- Job: joins the column of a welding manipulator to the slewing ring on which it turns.
- Datum: slewing axis, and the ring's top face as height 0.
- Below: the turning inner ring, 434 to 544 mm in diameter, with fourteen 18 mm holes on a 462 mm circle; its flange is 12 mm thick there and is reached from underneath. M12 x 30 bolts come up through it, each on a hardened washer, 28 mm wide and 5 mm thick, that bridges the hole.
- Above: the column, a 300 x 200 mm hollow section with 12 mm walls, centred.
- Three clamp jaws press down on the rim from above, reaching in to radius 275. Their posts begin at radius 334.
- A 16 mm earthing brush runs on the underside at radius 140; a 35 mm stop pin hangs from it at radius 190.
- Load: 9 kN down and a tipping moment of 3.5 kN·m, in any direction.
- Workshop with flux dust. 30 a year.

The part must pass 3.5 kN·m from a rectangular tube into a round ring, and give the clamps a rim to hold.

It is a plasma-cut disc of S235, which welds readily to the column, then turned. The seat is faced after welding, so that it ends up square to the column.

At 630 mm diameter the rim gives each jaw 40 mm to press on and stays 19 mm clear of the posts. Underneath, the seat ends at radius 275, just outside the ring; beyond it the rim is relieved by 6 mm, which leaves 16 mm under the jaws.

Fourteen M12 threads take the ring's bolts. The worst one carries 4 x 3,500,000 / (14 x 462) = 2.2 kN, little for an M12. The holes are 18.5 mm deep in 22 mm of plate, so they stay closed at the top and no flux falls into the threads. The middle has an 80 mm bore.

The part in OpenSCAD (millimetres):

```openscad
// Column flange.

$fn = 96;

RING_RACE = 544;
RING_INNER_BOLTS = [462, 14, 90];  // circle diameter, count, first angle
FLANGE_D = 630;
FLANGE_T = 22;
BORE_D = 80;
BOLT_D = 12;
BOLT_DEPTH = 18.5;
eps = 0.01;

module circle_of(d, count, first = 0) {
    for (k = [0 : count - 1])
        rotate([0, 0, first + 360 * k / count])
            translate([d / 2, 0, 0])
                children();
}

difference() {
    rotate_extrude($fn = 360)
        polygon([
            [BORE_D / 2, 0],
            [RING_RACE / 2 + 3, 0],
            [RING_RACE / 2 + 9, 6],
            [FLANGE_D / 2, 6],
            [FLANGE_D / 2, FLANGE_T - 1],
            [FLANGE_D / 2 - 1, FLANGE_T],
            [BORE_D / 2, FLANGE_T]
        ]);

    circle_of(RING_INNER_BOLTS[0], RING_INNER_BOLTS[1], RING_INNER_BOLTS[2])
        translate([0, 0, -eps])
            cylinder(d = BOLT_D, h = BOLT_DEPTH + eps);
}
```
